A servo motor rolls a robot's forearm through one spur stage ahead of the reducer. Design the gear on the motor's shaft. Lengths are from the motor's flange face.

- Shaft: 19 mm, from a shoulder at 5 mm to its end at 55 mm, with a 6 mm key and an M6 thread in the end. A disc with a screw is to clamp the gear against the shoulder.
- Wheel: 82 teeth, module 1.5, 20° straight teeth, thinned by 0.05 mm, lying from 37 to 53 mm. The centres are 81 mm apart.
- Torque 7.5 Nm, peaks of 20 Nm, up to about 2100 rpm, both ways.
- The motor goes in with the gear on, through a 48 mm hole.
- Low play matters, since it shows at the tool. Runs in grease.
- 300 a year.

Centres of 81 mm at module 1.5 make 108 teeth in all, so the pinion has 26. Its tips lie on 42 mm and pass the 48 mm hole.

At the 20 Nm peak the teeth push with 20 / 0.0195 = 1.0 kN. Over the wheel's 16 mm face that is about 125 MPa at the root, which is mild. Wear at constant reversal matters more, so I use 16MnCr5, hobbed and case-hardened.

The teeth are 20 mm wide, from 35.5 to 55.5 mm, and overlap the wheel on both sides. They are thinned by 0.05 mm, which with the wheel's 0.05 mm gives 0.1 mm of backlash.

A 30 mm hub fills the way back to the shoulder. It is smaller than the 35.2 mm tooth root, so the hob runs out freely. That leaves only 2.3 mm at the keyway's corners. The whole length is 50.5 mm, 0.5 mm more than the shaft offers, so the end disc clamps the gear and not the shaft.

CAD program (CadQuery, mm):

```python
"""Pinion of J4, the forearm's roll axis. z = 0 is the shaft's shoulder, 5 mm from the motor's flange face; +z points to the shaft's end."""

import math
import cadquery as cq

# AC servo motor 1.9 kW 7.5 Nm 380 V, 110 frame, with 24 V brake and absolute encoder
shaft, stub, key, shoulder = 19, 55, 6, 5

module, count, wheel_face, backlash = 1.5, 26, 16, 0.1
KEYWAY = 2.8  # DIN 6885, depth in the hub
J4_PINION_HUB = 30
PINION_WIDER = 4
SHAFT_SHORT = 0.5


def polar(r, angle):
    return r * math.cos(math.radians(angle)), r * math.sin(math.radians(angle))


def teeth(plane):
    """Involute teeth at 20 degrees, one of them on +x."""
    pitch = module * count / 2
    base, tip, root = pitch * math.cos(math.radians(20)), pitch + module, pitch - 1.25 * module

    def half(r):
        lean = math.acos(min(base / r, 1))
        return math.degrees((math.pi * module - backlash) / (4 * pitch) + math.tan(math.radians(20)) - math.radians(20) - math.tan(lean) + lean)

    foot, step = root + 0.2 * module, 360 / count
    toe = min(half(foot) + math.degrees(0.12 * module / root), 0.47 * step)
    profile = plane.moveTo(*polar(root, -toe))
    for k in range(count):
        middle = k * step
        if k:
            profile = profile.lineTo(*polar(root, middle - toe))
        profile = (
            profile
            .lineTo(*polar(foot, middle - half(foot)))
            .threePointArc(polar(pitch, middle - half(pitch)), polar(tip, middle - half(tip)))
            .lineTo(*polar(tip, middle + half(tip)))
            .threePointArc(polar(pitch, middle + half(pitch)), polar(foot, middle + half(foot)))
            .lineTo(*polar(root, middle + toe))
        )
    return profile.close()


def keyed_bore(d, key, length):
    bore = (
        cq.Workplane("XZ")
        .polyline([(0, 0), (d / 2 + 0.5, 0), (d / 2, 0.5), (d / 2, length - 0.5), (d / 2 + 0.5, length), (0, length)])
        .close()
        .revolve(360, (0, 0, 0), (0, 1, 0))
    )
    keyway = cq.Workplane("XY").box(d / 2 + KEYWAY, key, length, centered=(False, True, False))
    return bore.union(keyway)


length, face = stub + SHAFT_SHORT - shoulder, wheel_face + PINION_WIDER

gear = teeth(cq.Workplane("XY").workplane(offset=length - face)).extrude(face)
hub = cq.Workplane("XY").circle(J4_PINION_HUB / 2).extrude(length - face)

result = gear.union(hub).cut(keyed_bore(shaft, key, length))
```
